- Top and front skin of a pool robot. Datum: pool floor, midway between the axles; x left, y rear, z up (mm).
- Lower shell: seam from z 118 at the nose to y 133, z 231 at the tail. Screws at (±30, -146, 128) from below and (±99, 70, 168) from above. Tongues end at y -124.3, z 125.5 inside the flanks.
- Filter insert: 215 wide below its lid, lifts straight out. Its 2.5 thick lid, y -143 to 77, 232 wide at the front and 224 at the back, lies flush and locks on 6 mm pegs at y -28, z 236, tips at x ±96. Slots in the insert's sides, open below, pass over the pegs.
- Carry handle: back at y -152, screws at (±87, -151.2, 180), 65 N forward on each; fingers go behind it.
- Flow tube: 56 across, upright at y 81. The nozzle seats over it at z 269, tilted 11° down to the rear, with snap hooks at x ±35, 8 wide.
- Sun, chlorinated water; 40,000 a year.

Sun and pool water point to ASA, and the many attachments to one injection moulding with 2.5 mm walls. It parts on the seam. The two handle screw holes lie across the opening direction, and side pins form them. The lock pegs lie across it too; the mould's halves meet on them through the lid opening. The upper half also forms the bracket's face over each peg. With the 0.5° lean of the rest of the bracket, that face would catch it by 0.2 mm, so a strip there leans 0.5° the other way, from x 108.4 under the ledge to 108.2 at the peg. The strip widens from 6.4 mm at the peg to 9.3 mm under the ledge, so that the halves shut on each other at 3° along its sides.

The lid rests on a ledge sunk by its own thickness. The opening inside it is about 217 mm wide beside the lock pegs, and 216.4 mm between the strips over them, so the insert passes with 0.7 mm on each side. Each peg stands on a bracket inside the flank.

For the hand, a pocket 142 mm wide reaches back to y -129, 23 mm behind the handle. Under its floor the pilot holes of the two nose screws are 14.8 mm deep, which leaves 2.5 mm of wall; 17 mm would leave only 0.6 mm. The screws reach in 10.5 mm. The handle's 130 N would slide the two shells apart at the seam, so a 2 mm rib in each flank stands 0.3 mm behind the lower shell's tongue and takes part of it.

The hole for the flow tube is 57 mm wide. Six tapered ribs below it lead the tube in, since the fitter can't see it. Inside, the edges of the flank chamfers have a 3 mm radius.

The part in FreeCAD (millimetres):

```python
"""Upper shell."""

import math
import FreeCAD as App
import Part
from FreeCAD import Vector

WALL = 2.5
DRAFT = 0.7
SEAM_GAP = 0.4  # as it shows; behind this groove the shells touch, or the pump would draw past the filter
BOSS_D, PILOT_D, CLEAR_D = 8, 2.7, 3.9  # for ST3.5 thread-forming screws
WELL_D = 8.4
CORNER_R = 1.2
CREASE_PLANE = (122.4, 0.02, 0.026)  # x at the origin, and how it leans in toward the tail and the top
FLANK_PLANE = (136.8, 0.015, 0.04)
CREASE_R = 3  # inside, along both edges of each chamfer
UPPER_CENTRE = [(-171.5, 100), (-171, 122), (-169.5, 152), (-166, 181), (-159.5, 205), (-149, 223), (-131, 239), (-102, 255.5), (-63, 269.5), (-13, 278.5), (36, 280.5), (78, 277), (111, 267), (132, 250), (140, 231), (143, 214)]
UPPER_CREASE = [(-158.5, 100), (-158, 122), (-157, 152), (-154.5, 180), (-149, 203), (-140, 220), (-123.5, 234), (-98, 248), (-63, 260), (-13, 267), (36, 268.5), (77, 266), (106, 258.5), (125, 246), (133, 231), (136, 214)]
UPPER_FLANK = [(-143.5, 100), (-143, 122), (-142, 150), (-139, 176), (-134, 196), (-125, 213), (-111, 227), (-89, 239), (-57, 250), (-13, 257), (32, 260), (66, 258), (90, 252), (105, 239), (111, 224), (113, 208)]
SEAM_NOSE_Z, SEAM_TAIL = 118, (133, 231)
SEAM_FLANK = [(-137, 116.5), (-95, 115), (-42, 118), (3, 127), (39, 139.5), (68, 156.5), (91.5, 177.5), (104, 203), (108, 223)]
KEY_AT = (-124, 116.5)
KEY_T = 2
LID_OUTLINE = [(116.8, -143, 33), (112, 77, 3)]
LID_OPENING = [(68, -121, 10), (82, -134, 6), (110, -134, 24), (108.5, 62, 3), (88, 62, 5), (54, 67, 5), (30, 39, 30)]
POCKET_HALF, POCKET_BACK, POCKET_R, POCKET_EDGE_R = 71, -129, 24, 1.5
POCKET_LIP, POCKET_SLOPE = (-171, 133), 28
LEDGE_VENT, VENT_D = (75, -138.5), 4
NOZZLE_Y, NOZZLE_SEAT_Z, NOZZLE_SEAT_TILT = 81, 269, 11
NOZZLE_BASE = (45, 36)  # half width, half length
HOOK_X, HOOK_W, HOOK_T, BARB = 35, 8, 1.8, 0.7
BAR_SCREW = (87, -151.2, 180)
PIVOT_Y = -28
PIVOT_Z = 249
LOCK_R, LOCK_PEG_D = 13, 6
HANDLE_INNER = 94
NOSE_SCREW, TAIL_SCREW = (30, -146, 128), (99, 70, 168)  # where the shells meet
PUMP_Y = NOZZLE_Y
GUIDE_TOP_D = 56


def plane_at(origin, x_dir, z_dir):
    """The placement of a plane with this origin, local x and normal."""
    x_dir, z_dir = Vector(*x_dir).normalize(), Vector(*z_dir).normalize()
    return App.Placement(Vector(*origin), App.Rotation(x_dir, z_dir.cross(x_dir), z_dir, "ZXY"))


def offset(plane, distance):
    return plane * App.Placement(Vector(0, 0, distance), App.Rotation())


XY = App.Placement()
XZ = plane_at((0, 0, 0), (1, 0, 0), (0, -1, 0))
YZ = plane_at((0, 0, 0), (0, 1, 0), (1, 0, 0))
ALONG_Y = plane_at((0, 0, 0), (0, 0, 1), (0, 1, 0))  # its outlines have (z, x)


def tan(degrees):
    return math.tan(math.radians(degrees))


def polar(radius, degrees):
    return radius * math.cos(math.radians(degrees)), radius * math.sin(math.radians(degrees))


def both_sides(half):
    """A whole outline from its half at +x."""
    return [*half, *((-p[0], *p[1:]) for p in reversed(half))]


def left_and_right(*points):
    return [(side * p[0], *p[1:]) for p in points for side in (1, -1)]


def oblong(u0, u1, v0, v1, radius=0):
    return [(u0, v0, radius), (u1, v0, radius), (u1, v1, radius), (u0, v1, radius)]


def shifted(points, by):
    """An open run of points, moved to its left."""
    run = [Vector(*p[:2]) for p in points]
    normals = [Vector(0, 0, 1).cross(b - a).normalize() for a, b in zip(run, run[1:])]
    moved = [p + (m + n) * (by / (1 + m.dot(n))) for p, m, n in zip(run, normals[:1] + normals, normals + normals[-1:])]
    return [(q.x, q.y, *p[2:]) for q, p in zip(moved, points)]


def outline(points, inset=0.0):
    """The face inside points (u, v) or (u, v, corner radius), less inset all round."""
    if sum(a[0] * b[1] - a[1] * b[0] for a, b in zip(points, [*points[1:], points[0]])) < 0:
        points = points[::-1]
    run = [Vector(*p[:2]) for p in shifted([points[-1], *points, points[0]], inset)[1:-1]]
    corners = []
    for k, p in enumerate(run):
        a, b = (run[k - 1] - p).normalize(), (run[(k + 1) % len(run)] - p).normalize()
        if len(points[k]) < 3 or not points[k][2]:
            corners.append((p,))
            continue
        radius = max(points[k][2] - math.copysign(1, b.cross(a).z) * inset, 0.3)
        half = math.acos(a.dot(b)) / 2
        corners.append((p + a * (radius / math.tan(half)), p + (a + b).normalize() * (radius / math.sin(half) - radius), p + b * (radius / math.tan(half))))
    edges = []
    for corner, following in zip(corners, corners[1:] + corners[:1]):
        if len(corner) == 3:
            edges.append(Part.Arc(*corner).toShape())
        edges.append(Part.makeLine(corner[-1], following[0]))
    return Part.Face(Part.Wire(edges))


def Prism(points, start, end, draft=0.0, inset=0.0, plane=XY):
    """An outline drawn out from one level of a plane to another, narrowing by the draft."""
    foot = outline(points, inset)
    foot.Placement = offset(plane, start)
    if draft:
        tip = outline(points, inset + abs(end - start) * tan(draft))
        tip.Placement = offset(plane, end)
        return Part.makeLoft([foot.OuterWire, tip.OuterWire], True, True)
    return foot.extrude(plane.Rotation.multVec(Vector(0, 0, end - start)))


def Pin(d, start, end, at=(0, 0), draft=DRAFT, plane=XY):
    """A round boss or core pin of diameter d at its start, narrowing by the draft; a negative draft widens it."""
    length = abs(end - start)
    foot = plane.multVec(Vector(at[0], at[1], start))
    direction = plane.Rotation.multVec(Vector(0, 0, end - start))
    if draft:
        return Part.makeCone(d / 2, d / 2 - length * tan(draft), length, foot, direction)
    return Part.makeCylinder(d / 2, length, foot, direction)


def Pilot(start, end, at=(0, 0), d=PILOT_D):
    """The cored hole for a thread-forming screw, with its lead-in."""
    depth = end - start
    section = [(0, -0.1), (d / 2 + 0.5, -0.1), (d / 2 + 0.04, 0.4), (d / 2 + 0.04 - depth * tan(0.55), depth), (0, depth), (0, -0.1)]
    face = Part.Face(Part.makePolygon([Vector(r, 0, z) for r, z in section]))
    return face.revolve(Vector(0, 0, 0), Vector(0, 0, 1), 360).translated(Vector(at[0], at[1], start))


def above(plane):
    """A block that stands on a plane, to keep what lies over it."""
    block = Part.makeBox(800, 800, 800, Vector(-400, -400, 0))
    return block.transformed(plane.toMatrix())


def new_edges(shape, *sources):
    """The edges of a shape that run along no edge of the shapes it was made from."""
    old = Part.Compound([edge for source in sources for edge in source.Edges if not edge.Degenerated])
    found = []
    for edge in shape.Edges:
        if edge.Degenerated:
            continue
        first, last = edge.ParameterRange
        points = [edge.valueAt(first + (last - first) * part) for part in (0.37, 0.61)]
        if all(old.distToShape(Part.Vertex(p))[0] > 0.001 for p in points):
            found.append(edge)
    return found


def carve(shape, tool, radius=0, wanted=lambda edge: True):
    """The shape less the tool, with the wanted ones of the edges this makes rounded."""
    carved = shape.cut(tool)
    if radius:
        carved = carved.makeFillet(radius, [edge for edge in new_edges(carved, shape, tool) if wanted(edge)])
    return carved


def flank_x(y, z, plane=FLANK_PLANE):
    return plane[0] - plane[1] * y - plane[2] * z


def side_view(points, x_of, pace, closed_at):
    """A closed section through the body: one curve, closed by straight lines."""
    run = [Vector(x_of(y, z), y, z) for y, z in [*points, (points[-1][0], closed_at), (points[0][0], closed_at)]]
    curve = Part.BSplineCurve()
    curve.interpolate(Points=run[:-2], Parameters=pace)
    rest = run[-3:] + run[:1]
    return Part.Wire([curve.toShape(), *(Part.makeLine(a, b) for a, b in zip(rest, rest[1:]))])


def pace_of(points):
    return [sum((math.dist(a, b) for a, b in zip(points[:k], points[1 : k + 1])), 0.0) for k in range(len(points))]


def drum(centre, crease, flank, depth, closed_at):
    """Crowned between the creases, chamfered from there to the flat flanks."""
    ends = (pace_of(crease), closed_at)
    middle = side_view(shifted(centre, -depth), lambda y, z: 0, *ends)
    creases, flanks = (
        [side_view(shifted(points, -depth * inward), lambda y, z: side * (flank_x(y, z, plane) - depth * sideways), *ends) for side in (-1, 1)]
        for points, plane, inward, sideways in ((crease, CREASE_PLANE, 0.95, 0.55), (flank, FLANK_PLANE, 0.45, 1))
    )
    lofts = [Part.makeLoft([creases[0], middle, creases[1]], True, False, False, 8)]
    lofts += [Part.makeLoft(list(pair), True, True) for pair in zip(creases, flanks)]
    skin = [face for loft in lofts for face in loft.Faces[:-2]]
    shell = Part.Compound(skin + [Part.Face(wire) for wire in flanks])
    shell.sewShape()
    solid = Part.Solid(shell.Shells[0])
    if not solid.isValid():
        solid.fix(1e-7, 1e-7, 1e-7)
    # A shell may close inside out, with a negative volume
    if solid.Volume < 0:
        solid.reverse()
    if depth == WALL:
        return solid.makeFillet(CREASE_R, sorted(solid.Edges, key=lambda edge: edge.Length)[-4:])
    return solid


def upper_body(depth):
    return drum(UPPER_CENTRE, UPPER_CREASE, UPPER_FLANK, depth, 80 + depth)


def crown(depth, reach=1.2):
    """The top and front of the body, carried on past the creases."""
    wide = [(a[0] + (b[0] - a[0]) * reach**2, a[1] + (b[1] - a[1]) * reach**2) for a, b in zip(UPPER_CENTRE, UPPER_CREASE)]
    ends = (pace_of(UPPER_CREASE), 60)
    sides = [side_view(shifted(wide, -depth), lambda y, z: side * reach * flank_x(y, z, CREASE_PLANE), *ends) for side in (-1, 1)]
    middle = side_view(shifted(UPPER_CENTRE, -depth), lambda y, z: 0, *ends)
    return Part.makeLoft([sides[0], middle, sides[1]], True, False, False, 8)


def under_seam(lift):
    """All that lies on the lower shell's side of the seam."""
    seam = shifted([(-230, SEAM_NOSE_Z), (-152, SEAM_NOSE_Z), *SEAM_FLANK, SEAM_TAIL, (230, SEAM_TAIL[1])], lift)
    run = [Vector(-220, y, z) for y, z in seam]
    rest = [*run[-3:], Vector(-220, 230, 20), Vector(-220, -230, 20), *run[:3]]
    curve = Part.BSplineCurve()
    curve.interpolate(run[2:-2])
    edges = [curve.toShape(), *(Part.makeLine(a, b) for a, b in zip(rest, rest[1:]))]
    return Part.Face(Part.Wire(edges)).extrude(Vector(440, 0, 0))


def grip_pocket(depth):
    back, half = POCKET_BACK + depth, POCKET_HALF + depth
    floor = offset(App.Placement(Vector(0, *POCKET_LIP), App.Rotation(Vector(1, 0, 0), POCKET_SLOPE)), -depth)
    pocket = Prism(oblong(-half, half, -230, back), 260, 80, DRAFT).common(above(floor))
    # all but the edges of the front and the top
    inner = [edge for edge in pocket.Edges if edge.BoundBox.YMax > -227 and edge.BoundBox.ZMin < 259]
    return pocket.makeFillet(POCKET_R + depth, inner)


def nozzle_seat(depth=0.0):
    return offset(App.Placement(Vector(0, NOZZLE_Y, NOZZLE_SEAT_Z), App.Rotation(Vector(1, 0, 0), -NOZZLE_SEAT_TILT)), -depth)


def nozzle_plan(more):
    """The nozzle's footprint, upright, with more all round."""
    sections = []
    for z in (235, 300):
        radii = [half + more + (z - NOZZLE_SEAT_Z) * tan(DRAFT) for half in NOZZLE_BASE]
        sections.append(Part.Wire([Part.Ellipse(Vector(0, NOZZLE_Y, z), *radii).toShape()]))
    return Part.makeLoft(sections, True, True)


def upper_skin(depth):
    inside = depth == WALL
    lid_recess = Prism(both_sides(LID_OUTLINE), 300, 205, inset=-depth - SEAM_GAP).cut(crown(WALL + depth))
    rounding = CORNER_R if inside else 0

    def at_pocket(edge):  # where the pocket meets the lid's ledge
        centre = edge.CenterOfMass
        return abs(centre.x) <= POCKET_HALF and LID_OUTLINE[0][1] <= centre.y <= 0

    skin = carve(upper_body(depth), grip_pocket(depth), rounding if depth else POCKET_EDGE_R)
    skin = carve(skin, lid_recess, rounding, at_pocket)
    nozzle = nozzle_plan(SEAM_GAP + depth).common(above(nozzle_seat(depth)))
    skin = carve(skin, nozzle, rounding, lambda edge: edge.Length > 10)
    for x, y, z in left_and_right(BAR_SCREW):  # niches for the carry handle's bosses
        skin = carve(skin, Prism(oblong(x - 5, x + 5, -180, y), z - 4.5 - depth, 216, -0.5, inset=-depth), rounding)
    for x, y, z in left_and_right(TAIL_SCREW):  # screw wells
        skin = skin.cut(Pin(WELL_D + 1.8 * depth, z + WALL - depth, 280, (x, y), -DRAFT))
    return skin


lock_z = PIVOT_Z - LOCK_R
middle_skin = upper_skin(WALL / 2)
bosses = [Pin(BOSS_D - 0.4, z, z + 26, (x, y), -DRAFT).common(middle_skin) for x, y, z in left_and_right(NOSE_SCREW)]

# key: runs out into the leaning flank
(y, z), face = KEY_AT, flank_x(*KEY_AT) - WALL
key = Prism(oblong(face - WALL, face + 1, y, y + KEY_T), z, 205, -0.5).common(upper_body(WALL / 2))

# bracket: carries the peg that the filter handle locks onto
bracket = Prism(oblong(108.4, 111.2, PIVOT_Y - 9, PIVOT_Y + 9), 275, lock_z - 5, 0.5)
# The mould's upper half forms the face over the peg, so a strip there leans the other way
over_peg, half = plane_at((108.2, PIVOT_Y, lock_z), (0, 1, 0), (1, 0, -tan(0.5))), LOCK_PEG_D / 2 + 0.2
bracket = bracket.fuse(Prism([(-half, -0.3), (half, -0.3), (half + 1.6, 30), (-half - 1.6, 30)], 0, 1.5, plane=over_peg))
bracket = bracket.common(crown(1.5 * WALL))
bracket = bracket.fuse(Pin(LOCK_PEG_D, 109.5, HANDLE_INNER + 2, (PIVOT_Y, lock_z), 0, YZ)).removeSplitter()

hole = GUIDE_TOP_D / 2 + 0.5
lead_in = Prism(oblong(hole - 1, hole + 4.7, -0.8, 0.8), 1.2, -7, DRAFT)
lead_in = lead_in.cut(Prism([(hole - 2, 2), (hole - 0.2, 2), (hole - 0.2, 0), (hole + 3.8, -8), (hole - 2, -8)], -1, 1, plane=XZ))
funnel = []  # six such ribs lead the flow guide into its hole
for angle in range(30, 360, 60):
    at = Vector(0, PUMP_Y, NOZZLE_SEAT_Z - WALL - polar(hole + 2, angle)[1] * tan(NOZZLE_SEAT_TILT))
    funnel.append(lead_in.transformed(App.Placement(at, App.Rotation(Vector(0, 0, 1), angle)).toMatrix()))

shell = upper_skin(0).cut(upper_skin(WALL))
shell = shell.cut(under_seam(SEAM_GAP / 2))
shell = shell.cut(Prism(both_sides(LID_OPENING), 215, 290))
mirrored = [part.mirror(Vector(0, 0, 0), Vector(1, 0, 0)) for part in (bracket, key)]
added = [solid for part in [*bosses, *funnel, bracket, key, *mirrored] for solid in part.Solids]
shell = shell.fuse(added).removeSplitter()

shell = shell.cut(Pin(2 * hole, 245, 285, (0, PUMP_Y), 0))
for side in (1, -1):
    shell = shell.cut(Prism(oblong(side * (HOOK_X - HOOK_T - BARB), side * (HOOK_X + 0.1), NOZZLE_Y - HOOK_W / 2 - 0.4, NOZZLE_Y + HOOK_W / 2 + 0.4), 245, 285))
for at in left_and_right(LEDGE_VENT):
    shell = shell.cut(Pin(VENT_D, 212, 240, at, 0))
for x, y, z in left_and_right(NOSE_SCREW):
    shell = shell.cut(Pilot(z, z + 14.8, (x, y)))  # leaves a full wall under the pocket's floor
for x, y, z in left_and_right(TAIL_SCREW):
    shell = shell.cut(Pin(CLEAR_D, z - 1, z + 4, (x, y), 0))
for x, y, z in left_and_right(BAR_SCREW):
    shell = shell.cut(Pin(CLEAR_D, y - 1, y + 4, (z, x), 0, ALONG_Y))

result = shell
Part.show(result)
```
